Four leads to the robot's wrist pass under the gear case, then turn up into the hollow forearm. Just before that turn they need a fixed point, so that the forearm's twisting doesn't work back along them.

The case has an upright machined boss, 30 mm wide, with two M6 threads, one 20 mm above the other. The lower thread is the datum; the boss's top is at +34. A rubber-lined P-clip grips the leads. Its M6 screw belongs 84 mm below the datum, with a nut behind. The leads run level, 19 mm below that screw, and the clip reaches 30 mm below it and is 16 mm wide. Back the whole clip. The leads may pull with 100 N in any direction. Oil mist; 400 a year.

The clip can lie in the same plane as the boss, so a straight flat strip is enough and there is nothing to bend.

The worst pull is square to the strip. From the lower screw to the leads is 84 + 19 = 103 mm, which gives 10,300 N mm. At that screw's hole, 26 − 6.6 = 19.4 mm of width remain. In 4.76 mm plate that is a section modulus of 73 mm³ and 141 MPa, against a yield strength of 235 for S235. The next thinner sheet, 2.66 mm, would see about 450 MPa and bend.

The strip is 158 mm long and ends 42 mm below the clip's screw, so the clip is backed to its tip. All three holes are 6.6 mm. It is laser cut, tumbled so that no edge cuts a lead, and powder coated.

The model, in build123d:

```python
"""Cable holder, drawn lying flat: y runs up the strip, and the lower thread, the brief's datum, is at y = 96."""

import math
from collections import namedtuple
from build123d import *

UP = (0, 0, 1)
FAR = (0, 1, 0)
REAR = (1, 0, 0)
ORIGIN = (0, 0, 0)
DRAFT = 1.3
PLATE = 4.76
CLEAR = {3: 3.4, 4: 4.5, 5: 5.5, 6: 6.6, 8: 9, 10: 11, 12: 13.5, 16: 17.5, 20: 22}


def rect(u0, u1, v0, v1, r=0):
    """Outlines are corners (u, v, radius); one corner alone is a circle."""
    return [(u0, v0, r), (u1, v0, r), (u1, v1, r), (u0, v1, r)]


def on(axis, level, spots):
    """Points of a plane square to that axis, in space."""
    k = "xyz".index(axis)
    return [(*p[:k], level, *p[k:2]) for p in spots]


HOLDER_SCREWS = (96, 116)
HOLDER_CLIP_Z = 12
Bore = namedtuple("Bore", "way at d depth cored lead", defaults=(0, 0))  # at: the middle of its floor; cored: open as cast; lead: chamfer at the mouth
Flat = namedtuple("Flat", "way at w h depth r", defaults=(10,))  # a milled face or key seat
Groove = namedtuple("Groove", "way at d width bore")  # in a bore's wall; at: the middle of its lower flank; bore: a diameter that is clear
Turn = namedtuple("Turn", "way points cast_d")  # a turned contour (d, z), and the diameter that is clear of the casting


def facing(way, at=ORIGIN, x=None):
    return Plane(at, x_dir=x or (FAR if abs(way[0]) == 1 else REAR if way[0] == 0 else UP), z_dir=way)


def outline(corners):
    """A face on Plane.XY from corners (u, v, radius)."""
    if len(corners) == 1:
        return Face(Wire.make_circle(corners[0][2], Plane((*corners[0][:2], 0))))
    turns, edges = [], []
    for before, (u, v, r), after in zip(corners[-1:] + corners[:-1], corners, corners[1:] + corners[:1]):
        p = Vector(u, v)
        a, b = (Vector(before[:2]) - p).normalized(), (Vector(after[:2]) - p).normalized()
        half = math.acos(a.dot(b)) / 2
        turns.append((p + a * (r / math.tan(half)), p + (a + b).normalized() * (r / math.sin(half) - r), p + b * (r / math.tan(half))))
    for (start, middle, end), following in zip(turns, turns[1:] + turns[:1]):
        if (start - end).length > 1e-6:
            edges.append(Edge.make_three_point_arc(start, middle, end))
        if (end - following[0]).length > 1e-6:
            edges.append(Edge.make_line(end, following[0]))
    face = Face(Wire(edges))
    return face if face.normal_at().Z > 0 else outline(corners[::-1])


def prism(corners, axis, start, end, edge=0, draft=DRAFT, inset=0):
    """An outline drawn along an axis from start to end, with draft and a rounded far edge."""
    way = on(axis, math.copysign(1, end - start), [(0, 0)])[0]
    plane = facing(way, on(axis, start, [(0, 0)])[0])
    face = outline([(*tuple(plane.to_local_coords(Vector(p)))[:2], c[2]) for p, c in zip(on(axis, start, corners), corners)])
    if inset:
        face = Face(face.outer_wire().offset_2d(-inset))
    solid = Solid.extrude(face, (0, 0, abs(end - start)))
    if draft:
        solid = solid.draft(solid.faces().sort_by(Axis.Z)[1:-1], Plane.XY, draft)
    if edge:
        solid = solid.fillet(edge, solid.faces().sort_by(Axis.Z)[-1].edges())
    return solid.moved(plane.location)


def spun(points, plane=Plane.XY):
    """A solid of revolution about the plane's normal, from corners (d, z) or (d, z, radius)."""
    face = outline([(d / 2, z, r[0] if r else 0) for d, z, *r in points])
    return Solid.revolve(face.moved(Plane.XZ.location), 360, Axis.Z).moved(plane.location)


def sleeve(bore, d, start, end):
    return [(bore, start), (d, start), (d, end), (bore, end)]


def drill_size(holes):
    """Diameter and full depth of the drill that goes first."""
    if holes.kind == "tap":
        return round(holes.d - holes.pitch + 0.01, 1), holes.depth + 2 * holes.pitch
    return (holes.d - 0.2, holes.depth + 1) if holes.kind == "ream" else (holes.d, holes.depth)


def removed(cut):
    """The solids that one machined feature takes away."""
    if isinstance(cut, Bore):
        mouth = [(cut.d, cut.depth - cut.lead)] * bool(cut.lead) + [(cut.d + 2 * cut.lead, cut.depth)]
        return [spun([(0, 0), (cut.d, 0), *mouth, (0, cut.depth)], facing(cut.way, cut.at))]
    if isinstance(cut, Flat):
        return [prism(rect(-cut.w / 2, cut.w / 2, -cut.h / 2, cut.h / 2, cut.r), "z", 0, cut.depth, draft=0).moved(facing(cut.way, cut.at).location)]
    if isinstance(cut, Groove):
        return [spun(sleeve(cut.bore, cut.d, 0, cut.width), facing(cut.way, cut.at))]
    if isinstance(cut, Turn):
        return [spun([*cut.points, (cut.cast_d, cut.points[-1][1]), (cut.cast_d, cut.points[0][1])])]
    d, depth = drill_size(cut)
    end = [(cut.d, -cut.depth), (d, -cut.depth), (d, -depth)] if cut.kind == "tap" else [(cut.d, -depth)]
    mouth = [(cut.d + 2 * cut.lead, 0)] + [(cut.d, -cut.lead)] * bool(cut.lead)
    hole = spun([(0, 0), *mouth, *end, (0, -depth - 0.3 * d * (cut.kind != "sink" and d <= 25))])
    return [hole.moved(facing(cut.way, p).location) for p in cut.spots]


def machine(cuts):
    for cut in cuts:
        add(removed(cut), mode=Mode.SUBTRACT, clean=False)


def blank(corners, *windows):
    """A flat blank: its outline less windows and holes."""
    with BuildSketch() as flat:
        add(outline(corners))
        add([outline(w) for w in windows], mode=Mode.SUBTRACT)
    return flat.sketch


def drilled(spots, d):
    return [[(u, v, d / 2)] for u, v in spots]


def cable_holder_flat():
    return blank(rect(-13, 13, -30, 128, 5), *drilled([(0, z) for z in (*HOLDER_SCREWS, HOLDER_CLIP_Z)], CLEAR[6]))


flat = cable_holder_flat()
t = PLATE
cuts = ()

with BuildPart() as piece:
    extrude(flat, t, dir=UP)
    machine(cuts)

result = piece.part
```
